The armrest of an outdoor folding chair is a 25 mm round tube with a foam sleeve on it, and it needs a skin. Take the tube's axis as datum. The foam is 310 mm long and 38.5 mm across before anything squeezes it. Its free bore is 23 mm, so it grips the tube, which spreads it to nearly 40 mm across. The arm is straight for 321 mm and then bends down at both ends. The skin goes on from a leg's free end, before other pieces are fitted.

Bare forearms rest on the top and sides. Hands grip it to push up, with 400 N downward, and it shouldn't creep round or along the arm. Sun, rain and sun cream are normal. Below the arm there is free space. The chairs take 100,000 of these a year.

A forearm should meet no seam, so the cover is one strip folded round the foam and sewn shut along its underside. There the two edges meet in a flat seam 6 mm deep, which ends about 27 mm below the tube's axis.

I use coated 600D polyester, 0.5 mm thick, as it sheds rain and wears well under hands. The strip is a plain die-cut rectangle with one straight seam.

The round part is 38 mm across inside, a little less than the foam. With the narrowing toward the seam, the cloth measures 122 mm round its inside, against about 125 mm round the foam on its tube. The foam is squeezed and presses back, and that grip keeps the cover from turning or sliding without any fastener. Outside it measures 39 mm across the arm. The length is 310 mm, the same as the foam, so the cover stays on the straight part of the arm. Its ends are open, which lets it be drawn on over the leg.

The part in FreeCAD (millimetres):

```python
"""Arm cover. The tube's axis is z, and the arm's underside faces -x."""

from math import cos, radians, sin

import FreeCAD as App
import Part
from FreeCAD import Vector

CLOTH = 0.5
CREASE = 2  # radius where a sleeve leaves its seam
PAD, PAD_LENGTH = 38, 310
COVER_SLOPE, COVER_SEAM = 75, 6
PLY = CLOTH / 2  # from a seam's middle to the middle of a ply


def loop(radius, slope):
    """A drop-shaped loop of cloth: how far its seam lies from its centre."""
    a, r = radians(slope), radius + CLOTH / 2
    return (r + CREASE - (PLY + CREASE) * cos(a)) / sin(a)


def loop_outline(radius, slope, side):
    """One side of the cloth round the origin, from the upper ply at the seam to the lower one.

    The side is measured outward from the middle of the cloth.
    """
    setback = loop(radius, slope)
    a, r = radians(slope), radius + CLOTH / 2 + side
    crease = CREASE - side

    def crease_point(angle):
        return -setback + crease * sin(angle), PLY + CREASE - crease * cos(angle)

    (mx, my), (ex, ey) = crease_point(a / 2), crease_point(a)
    upper_seam = Vector(-setback, PLY + side, 0)
    upper_crease = Vector(ex, ey, 0)
    upper = Vector(-r * sin(a), r * cos(a), 0)
    lower = Vector(-r * sin(a), -r * cos(a), 0)
    lower_crease = Vector(ex, -ey, 0)
    lower_seam = Vector(-setback, -PLY - side, 0)
    return [
        Part.Arc(upper_seam, Vector(mx, my, 0), upper_crease).toShape(),
        Part.LineSegment(upper_crease, upper).toShape(),
        Part.Arc(upper, Vector(r, 0, 0), lower).toShape(),
        Part.LineSegment(lower, lower_crease).toShape(),
        Part.Arc(lower_crease, Vector(mx, -my, 0), lower_seam).toShape(),
    ]


def loop_cover(radius, slope, seam, length, thick=CLOTH):
    """The loop round the origin: its two plies meet in a seam toward -x."""
    x, y = -loop(radius, slope), PLY + thick / 2
    seam_outline = Part.makePolygon([
        Vector(x, -y, 0),
        Vector(x - seam, -y, 0),
        Vector(x - seam, y, 0),
        Vector(x, y, 0),
    ])
    outer_wire = Part.Wire(loop_outline(radius, slope, thick / 2) + seam_outline.Edges)
    inner_wire = Part.Wire(loop_outline(radius, slope, -thick / 2))
    outside = Part.Face(outer_wire).extrude(Vector(0, 0, length))
    inside = Part.Face(inner_wire).extrude(Vector(0, 0, length))
    return outside.cut(inside).translated(Vector(0, 0, -length / 2))


cover = loop_cover(PAD / 2, COVER_SLOPE, COVER_SEAM, PAD_LENGTH)

result = cover
Part.show(result)
```
